Design the plate that closes the top of a mower's height lift. Datum: the lift screw's axis, in the plane of three towers' tops; mm, z up.

- Towers with 3.3 mm screw holes: (13, -42), (13, 46), (57, 0).
- Screw: turns in a bush with an 8 mm seat, 5 long, whose 12 mm flange lies below z = 0. A gear starts at z = 5.5.
- Gearmotor: hangs at (34, 0), face at z = 0, 12 mm spigot 2 high, four M2.5 threads on a 17 mm circle.
- Guide rod: 8 mm, ends at z = 0 at (0, -24), up to 0.75 longer.
- Sensor board: screwed from below at (-7, 36), face at z = -7, pointing toward -x; it must not turn.
- The cutter's carrier, rising near (-2, 14), must stop at z = -14.5, with up to 110 N.

If the lift runs into its lower stop, the screw pushes up with 250 N. Dry housing; 20,000 a year.

One moulding holds screw, motor and rod at their distances, so the gears mesh without adjustment. PA6-GF30 gives the stiffness.

The plate is 3 mm thick, with a rim 2 mm wide that drops 4 mm round its edge. The screw stands 13 mm outside the towers' triangle, so 250 N bends the plate with 3.3 N m along the line of two towers. Some 99 mm of plate remain there between the holes. That makes 22 MPa without counting the rim.

The other way, the plate alone is too weak. The two towers hold it down with 169 and 155 N, 42 and 46 mm to either side of the screw, and so bend it with 7.1 N m across the line through screw and motor. Only 51 mm of plate remain there between the holes. That makes 92 MPa, again without the rim, and PA6-GF30 that has taken up moisture breaks at some 110 MPa. So its underside has two ribs, 2 mm thick at the tip and 10 mm deep, at x = 10 and x = 16, from y = -36 to y = 40. They bring the stress down to about 40 MPa, and end 4.5 mm above the carrier's highest position.

A 13 mm boss carries the bush and stops 1 mm below the gear. The rod's socket is 8.06 mm wide and leaves 1.5 mm over its end, so a long rod can't lift the plate. A rib, about 11 x 2 mm at its tip, stops the carrier; 110 N presses it with 5 MPa.

The sensor board gets a boss, and a peg that keeps it from turning. Bosses and holes all lie upright, so two mould plates are enough.

CAD program (build123d, mm):

```python
"""Lift bridge, drawn in the mower's frame: the brief's datum lies at (-13, -208, 187.5), and the axes point the same way."""

import math
from build123d import *

DRAFT = 1
WALL = 3.5
BOSS = 9
CLEAR = 4.6
SMALL_BOSS = 6.4
SMALL_PILOT = 2.3
SMALL_HOLE = 8.6
BOARD = 1.6
SIDES = (1, -1)


def lean(height, degrees=DRAFT):
    return abs(height) * math.tan(math.radians(degrees))


def polar(radius, degrees):
    return radius * math.cos(math.radians(degrees)), radius * math.sin(math.radians(degrees))


def both(points):
    """Points on the left, each followed by its twin on the right."""
    return [(side * x, *rest) for x, *rest in points for side in SIDES]


def rect(x0, x1, y0, y1, radius=0):
    return [(x0, y0, radius), (x1, y0, radius), (x1, y1, radius), (x0, y1, radius)]


def shifted(points, by):
    return [(x + by[0], y + by[1]) for x, y in points]


def outline(corners, z=0, grow=0):
    """A closed line through corners (x, y, radius), listed anticlockwise, grown outward."""
    points, stops, edges = [Vector(c[0], c[1], z) for c in corners], [], []
    for k, (corner, p) in enumerate(zip(corners, points)):
        a, b = (p - points[k - 1]).normalized(), (points[(k + 1) % len(points)] - p).normalized()
        turn, out = math.atan2(a.cross(b).Z, a.dot(b)), Vector((a + b).Y, -(a + b).X).normalized()
        p += out * (grow / math.cos(turn / 2))
        radius = max(corner[2] + (grow if turn > 0 else -grow), 0.3) if corner[2:] and corner[2] else 0
        reach, crown = radius * math.tan(abs(turn) / 2), radius / math.cos(turn / 2) - radius
        stops.append((p - a * reach, p - out * math.copysign(crown, turn), p + b * reach))
    for stop, after in zip(stops, stops[1:] + stops[:1]):
        if stop[0] != stop[2]:
            edges.append(Edge.make_three_point_arc(*stop))
        edges.append(Edge.make_line(stop[2], after[0]))
    return Wire(edges)


def lofted(*wires):
    return Solid.make_loft(wires, ruled=True)


def prism(corners, root, tip, grow=0, draft=DRAFT):
    """An outline drawn from the height root to the height tip, narrowing by the draft."""
    return lofted(outline(corners, root, grow), outline(corners, tip, grow - lean(tip - root, draft)))


def turned(profile, x=0, y=0):
    """A profile (radius, z) revolved about the upright at x, y."""
    return Solid.revolve(Face(Wire.make_polygon([(x + r, y, z) for r, z in profile])), 360, Axis((x, y, 0), (0, 0, 1)))


def rod(x, y, z0, z1, d):
    return Solid.make_cylinder(d / 2, abs(z1 - z0), Plane((x, y, min(z0, z1))))


def boss(x, y, root, tip, d=BOSS, draft=DRAFT):
    """A drafted round, d across at its tip."""
    return turned([(0, root), (d / 2 + lean(tip - root, draft), root), (d / 2, tip), (0, tip)], x, y)


def cut(*shapes):
    add(list(shapes), mode=Mode.SUBTRACT)


TOP = Location((0, -251, 211.5), (3.5, 0, 0))  # the sloping top: z = 0 is the top panel's face
BUMP_MAGNETS = both([(96, -95)])
FLOOR_Z = 104
FLANGE_Z = 177
RIM_Z = FLANGE_Z + WALL
LID_Z = RIM_Z + 2.5
CUTTER = (-65, -208)
SCREW_REACH, NUT_ARM, GEAR_CENTRES = 52, 24, 34
LIFT_SCREW = (CUTTER[0] + SCREW_REACH, CUTTER[1])
LIFT_MOTOR = (LIFT_SCREW[0] + GEAR_CENTRES, CUTTER[1])
GUIDE = (LIFT_SCREW[0], LIFT_SCREW[1] - NUT_ARM)  # a rod that keeps the nut from turning
GUIDE_D = 8
GUIDE_LENGTH = 80
INSIDE_Z = FLOOR_Z + WALL
BRIDGE_Z = INSIDE_Z + GUIDE_LENGTH
BRIDGE_SCREWS = [(0, -250), (0, -162), (44, -208)]
PADDLE_Y, GUTTER_Z = 164, -11  # the gutter under the stop paddle drains to both sides
HALL_REACH, HALL_GAP = 14, 2  # from a Hall board's screw to its sensors; from its face to the wall that they look through
BUMP_BOARDS = [(x, y - 3 - HALL_REACH, LID_Z - HALL_GAP) for x, y in BUMP_MAGNETS]  # the sensors lie ahead of the magnets, which move away from them
STOP_MAGNET_X = 24  # a magnet and a Hall board under each half of the paddle
STOP_BOARDS = [tuple((TOP * Pos(side * (STOP_MAGNET_X - HALL_REACH), PADDLE_Y, GUTTER_Z - WALL - HALL_GAP)).position) for side in SIDES]
HALL_PEG, HALL_PEG_HOLE = (0, -6.5), 2.2  # from the screw toward the sensors


def hall_peg(seat, height):
    """A rib on a Hall board's boss, with the peg that keeps the board from turning."""
    return seat * (prism(rect(-1.4, 1.4, HALL_PEG[1] - 1.8, 0, 1.3), -height, 0, lean(height, 0.6), 0.6) + boss(*HALL_PEG, 0, BOARD, HALL_PEG_HOLE - 0.2))


CASTERS = both([(111, -390)])
CASTER_DROP = 12
TOWER = (107, 135)
STEM_TOP = TOWER[1] + 1 + CASTER_DROP
CASTER_BOARDS, CASTER_BOARD_Z = both([(CASTERS[0][0] - HALL_REACH - 10.5, CASTERS[0][1])]), STEM_TOP - 3.7
FLOAT = 6
CUP_DECK = 167
HEIGHT_MAGNET = (31, 36)  # from the disc's axis
LIFT_BUSH = (6, 8, 6, 12)  # bore, seat, length, flange
GEAR_Z = BRIDGE_Z + 5.5
BRIDGE_TOP = BRIDGE_Z + 3
BRIDGE_PLAN = [(-23, -238, 6), (-6, -260, 8), (5, -260, 8), (53, -220, 8), (53, -196, 8), (6, -152, 8), (-33, -152, 6), (-33, -186, 6), (-23, -202, 6)]
FLOAT_STOP = rect(-21, -9, -195, -192.4, 1)  # a rib that the cup's ear meets
BRIDGE_RIBS, BRIDGE_RIB_END = [rect(x - 1, x + 1, -244, -168) for x in (-3, 3)], BRIDGE_Z - 10  # between two towers, against the screw's push
GUIDE_PLAY = 1.5  # over the rod, which may be 0.75 longer
HEIGHT_BOARD_AT = (CUTTER[0] + HEIGHT_MAGNET[0] + HALL_REACH, CUTTER[1] + HEIGHT_MAGNET[1], CUP_DECK + FLOAT + 7.5)
LIFT_MOTOR_BOSS = 12
LIFT_MOTOR_HOLES = [polar(8.5, 45 + 90 * k) for k in range(4)]
UNDER = Rot(0, 180, 0)  # turned over
HALL_SEATS = ([Pos(*at, CASTER_BOARD_Z) * Rot(0, 0, side * 90) for at, side in zip(CASTER_BOARDS, SIDES)] + [Pos(*HEIGHT_BOARD_AT) * Rot(0, 0, -90) * UNDER]
              + [Pos(*at) * Rot(0, 0, turn) * UNDER for at, turn in zip(BUMP_BOARDS + STOP_BOARDS, (180, 180, 90, -90))])  # z points away from each boss

top, stop, socket = BRIDGE_TOP, HEIGHT_BOARD_AT[2], GUIDE_D / 2 + 0.03
with BuildPart() as bridge:
    add(prism(BRIDGE_PLAN, top, BRIDGE_Z - 4))
    cut(prism(BRIDGE_PLAN, BRIDGE_Z - 4, BRIDGE_Z, -2))
    add([prism(rib, top - 1, BRIDGE_RIB_END, lean(top - 1 - BRIDGE_RIB_END, 0.6), 0.6) for rib in BRIDGE_RIBS])
    add([boss(*GUIDE, top - 1, end, GUIDE_D + 5) for end in (stop, top + 1)] + [boss(*LIFT_SCREW, top - 1, GEAR_Z - 1, 13), prism(FLOAT_STOP, top - 1, CUP_DECK + FLOAT)])
    add([boss(*HEIGHT_BOARD_AT[:2], top - 1, stop, SMALL_BOSS), hall_peg(HALL_SEATS[2], top - 1 - stop)])
    cut(turned([(0, stop), (socket + 0.6, stop), (socket, stop + 0.6), (socket, BRIDGE_Z + GUIDE_PLAY), (0, BRIDGE_Z + GUIDE_PLAY)], *GUIDE))
    cut(rod(*LIFT_SCREW, BRIDGE_Z, GEAR_Z, LIFT_BUSH[1]), rod(*LIFT_MOTOR, BRIDGE_Z, top, LIFT_MOTOR_BOSS + 0.1), rod(*HEIGHT_BOARD_AT[:2], stop, stop + SMALL_HOLE, SMALL_PILOT))
    cut(*(rod(x, y, BRIDGE_Z, top, 2.8) for x, y in shifted(LIFT_MOTOR_HOLES, LIFT_MOTOR)), *(rod(x, y, BRIDGE_Z, top, CLEAR) for x, y in BRIDGE_SCREWS))

result = bridge.part
```
